A palletizing robot stands on a steel tube, 640 mm outside and 10 mm thick, and this part ties that tube to a concrete floor. Eight M20 anchors sit inside the tube on a 530 mm circle, the first at 12° from the x axis. An upright cable bracket, 8 mm thick, crosses the middle from x = −260 to 260 at y = −20 and needs a footing at both ends. Braking the loaded arm tips the base with up to 12 kN m; the floor is dusty and sometimes wet, nothing may stand outside a 750 mm circle, and 60 are needed a year.

The anchors pull on a flange inside the tube, so this is a bending plate. The worst anchor takes 4 × 12 / (8 × 0.53) = 11.3 kN, 45 mm inside the tube's wall. Over a strip 90 mm wide, 20 mm plate then sees about 85 MPa. A 12 mm plate would reach 236, the yield of S235.

A flat ring laser-cut from S235 needs no tooling and welds well. The outside is 670 mm, which leaves a 15 mm land beyond the tube for a fillet weld. The bore is 440 mm, so each end of the cable bracket rests on 40 mm of plate. The anchor holes are 22 mm, to allow for drilling errors in the concrete. Paint follows welding.

The model, in CadQuery:

```python
"""Floor ring."""

import cadquery as cq

CLEAR = {4: 4.5, 5: 5.5, 6: 6.6, 8: 9, 10: 11, 12: 13.5, 16: 17.5, 20: 22}

FOOT_D, FOOT_BORE, FOOT_T = 670, 440, 20
ANCHOR_CIRCLE, ANCHOR_START = 530, 12  # M20 floor anchors

result = (
    cq.Workplane("XY")
    .circle(FOOT_D / 2)
    .circle(FOOT_BORE / 2)
    .extrude(FOOT_T)
    .faces(">Z")
    .workplane(origin=(0, 0, FOOT_T))
    .polarArray(ANCHOR_CIRCLE / 2, ANCHOR_START, 360, 8)
    .hole(CLEAR[20])
)
```
